Under a vacuum cleaner's cover, the motor's warm cooling air must leave on the right without mixing with the cool air from the left. Origin: motor axis at the lid's deck; x right, y to the rear, z up.

- Motor: 75 mm across up to z = 75 mm; its top needs steadying. Cool air enters above that. Warm air rises round it, inside a wall 97 mm across that ends at z = 51 mm.
- Outlet: in the cover's right side, y = −69 to 43 mm, between the lid's dome and a top edge that rises from z = 25.5 mm at the front end to 30 mm at the rear. The cover's inside leans from about x = 97 mm at the dome to 87 mm at z = 49 mm.
- Lid: a shallow dome, whose top lies at z = 15 mm at the outlet's front end and 22 mm at its rear end. On it stands a ring channel, 165 mm across, up to z = 47 mm. Posts at y = ±58 mm, x = 0, top at z = 47 mm, take 3.5 mm screws.
- Four live leads, 2.4 mm thick, cross above and must stay off the motor's fan.
- Flame-retardant class V0.
- 100,000 a year.

The baffle is a hood round the motor, closed on the left and open to the right. Its back is an arc of about 51 mm radius, just outside the well's wall. Two wings run from it to the cover. At the outlet they stand near y = 52 and −72 mm, so they take in the whole opening. Their edges follow lid and cover with up to 0.3 mm play, and a little air leaks there.

It is moulded in PP V0, because live leads lie on it. Walls are 2 mm with 1° draft, and everything pulls straight, so a plain two-plate mould does.

The roof is at z = 67 mm, below the motor's top, so the cool intake stays above it. A collar 8 mm deep surrounds the motor, and eight thin crush ribs take up the play. They leave 74.6 mm across at the roof, so a 75 mm motor crushes each by 0.2 mm there. Ribs that reached in only to 75 mm would crush nothing, and a motor slightly under size could rock. At the collar's lower end they leave 75.3 mm, so it slips over the motor easily.

Pegs in rows of three leave 2.4 mm gaps that narrow downward and wedge the leads. Two feet, 2.5 mm thick, sit on the posts.

The model, in CadQuery:

```python
"""Baffle."""

import cadquery as cq
from math import cos, radians, sin, tan

WALL, THIN, RIB, PLAY = 2.5, 2, 1.2, 0.3  # mouldings
DRAFT = 1
SMALL_CLEAR = 4
LID_R = 160
DOME_DROP = 10
DOME_H = 24
TILT = 3
CHANNEL_R = 82.5
CHANNEL_Z = 47
JOINT_Z = 1
WELL_R = 45
HULL_ROWS = [(-150, 99, (78, 41.5), (58, 79), 89), (-15, 109, (88, 49), (66.5, 89), 113.5),
             (120, 118, (97, 57), (75, 93), 121)]  # y, foot x, lower crease, shoulder crease, top z
SPINE_X, BAND_X, BAND_DROP, CROWN, LEDGE, FLANK_X, FLANK_BOW = 37, 50, 5, 3.5, 0.8, 120, 22
FLANK_ROWS = [(-6, (108, -70), -130, 103), (61, (83, -70), -123, 90), (61.5, (82.5, -69.5), -122, 89.9),
              (125, (50, -62), -86, 85)]  # z, front corner, front, back
FLUTES = [[(101, -110, -6, 29), (92, -99, 90, 31)], [(121, 71, -6, 21), (102, 61, 90, 23)]]  # x, y, z, radius
MOTOR_D = 75
BAFFLE_R, BAFFLE_Z, BAFFLE_PITCH, BAFFLE_SPLAY, BAFFLE_COLLAR, CRUSH_RIBS, CRUSH = 51, 67, 116, 12, 8, 8, 0.2
LEAD_D, CLIP_D, CLIP_H, CLIPS = 2.4, 3, 10, [(52, 38), (52, -4), (52, -46), (0, -44.5)]
BAFFLE_SCREWS = [(0, s * BAFFLE_PITCH / 2) for s in (-1, 1)]


def lean(height, angle=DRAFT):
    return height * tan(radians(angle))


def post(places, d, h, angle=DRAFT):
    """A drafted round, d across where it is placed, that widens over h (downward if negative)."""
    cone = cq.Solid.makeCone(d / 2, d / 2 + lean(abs(h), angle), abs(h), cq.Vector(0, 0, 0), cq.Vector(0, 0, h))
    return places.eachpoint(lambda loc: cone.moved(loc), True)


def cover_body(inset):
    """The flanks of the cover, within its hull and less its flutes."""
    sections = []
    for y, foot, (x1, z1), (x2, z2), top in HULL_ROWS:
        side = [(foot, -10), (x1 + LEDGE, z1), (x1, z1), (x2 + LEDGE, z2), (x2, z2), (BAND_X, top - BAND_DROP - 2 * LEDGE),
                (BAND_X - LEDGE / 2, top - BAND_DROP), (SPINE_X + LEDGE / 2, top - LEDGE), (SPINE_X, top)]
        side = [(x - 0.7 * inset, z - inset) for x, z in side]
        left = [(-x, z) for x, z in side[::-1]]
        bow = (BAND_X - x2) / 10
        section = (
            cq.Workplane("XZ", origin=(0, y, 0))
            .polyline(side[:5])
            .sagittaArc(side[5], bow)
            .polyline(side[5:])
            .threePointArc((0, side[-1][1] + CROWN), left[0])
            .polyline(left[:4])
            .sagittaArc(left[4], bow)
            .polyline(left[4:])
            .threePointArc((0, side[0][1] - 1), side[0])
            .close()
        )
        sections.append(section.val())
    hull = cq.Workplane(obj=cq.Solid.makeLoft(sections))

    plans = []
    for z, (x, y), front, back in FLANK_ROWS:
        x, y, front, back = x - inset, y + inset / 2, front + inset, back - inset
        plan = (
            cq.Workplane("XY", origin=(0, 0, z - 0.4 * inset))
            .moveTo(-x, y)
            .threePointArc((0, front), (x, y))
            .lineTo(FLANK_X, back - FLANK_BOW)
            .threePointArc((0, back), (-FLANK_X, back - FLANK_BOW))
            .close()
        )
        plans.append(plan.val())
    body = cq.Workplane(obj=cq.Solid.makeLoft(plans, True)).intersect(hull)

    for flute in FLUTES:
        rounds = [cq.Wire.makeCircle(r + inset, cq.Vector(x, y, z), cq.Vector(0, 0, 1)) for x, y, z, r in flute]
        body = body.cut(cq.Workplane(obj=cq.Solid.makeLoft(rounds)))
    return body


def baffle_body(inset):
    r = BAFFLE_R + lean(BAFFLE_Z) - inset
    splay = radians(BAFFLE_SPLAY)
    return (
        cq.Workplane("XY")
        .moveTo(FLANK_X, r)
        .lineTo(0, r)
        .threePointArc((-r * cos(splay / 2), r * sin(splay / 2)), (-r * sin(splay), -r * cos(splay)))
        .polarLine(FLANK_X, -BAFFLE_SPLAY)
        .close()
        .extrude(BAFFLE_Z - inset, taper=DRAFT)
        .faces(">Z")
        .edges()
        .fillet(4 - inset)
    )


# The ring channel round the motor well
hump = (
    post(cq.Workplane("XY", origin=(0, 0, JOINT_Z)), 2 * CHANNEL_R - PLAY, CHANNEL_Z - JOINT_Z, -DRAFT)
    .edges(">Z")
    .fillet(14)
)

dome = (
    cq.Workplane("YZ")
    .moveTo(WELL_R, -1)
    .sagittaArc((LID_R, -DOME_DROP), 1.3)
    .lineTo(LID_R, -45)
    .lineTo(0, -45)
    .lineTo(0, -1)
    .close()
    .revolve(360, (0, 0, 0), (0, 1, 0))
    .rotate((0, 0, 0), (1, 0, 0), TILT)
    .translate((0, 0, DOME_H + PLAY))
)

channel_top = cq.Workplane("XY", origin=(0, 0, CHANNEL_Z))
baffle = (
    baffle_body(0)
    .union(channel_top.slot2D(BAFFLE_PITCH + 12, 12, 90).extrude(WALL))
    .cut(baffle_body(THIN))
    .cut(hump)
    .cut(dome)
    .intersect(cover_body(WALL + PLAY))
)

# a collar to steady the top of the motor, which crushes each rib by CRUSH at the roof
top = cq.Workplane("XY", origin=(0, 0, BAFFLE_Z))
ribs = top.polarArray((MOTOR_D + RIB) / 2 - CRUSH, 180 / CRUSH_RIBS, 360, CRUSH_RIBS)
baffle = (
    baffle
    .union(post(top, MOTOR_D + 2 * THIN, -BAFFLE_COLLAR, -DRAFT))
    .cut(post(top, MOTOR_D + 2 * PLAY, -BAFFLE_COLLAR))
    .union(post(ribs, RIB, -BAFFLE_COLLAR, -2.5))
)

# the leads are wedged between these pegs
pegs = cq.Workplane("XY", origin=(0, 0, BAFFLE_Z + CLIP_H)).pushPoints(
    [(x + i * (CLIP_D + LEAD_D), y) for x, y in CLIPS for i in (-1, 0, 1)]
)
baffle = baffle.union(post(pegs, CLIP_D, -CLIP_H - 1))

screws = cq.Workplane("XY", origin=(0, 0, CHANNEL_Z)).pushPoints(BAFFLE_SCREWS).circle(SMALL_CLEAR / 2).extrude(WALL)
baffle = baffle.cut(screws)

result = baffle
```
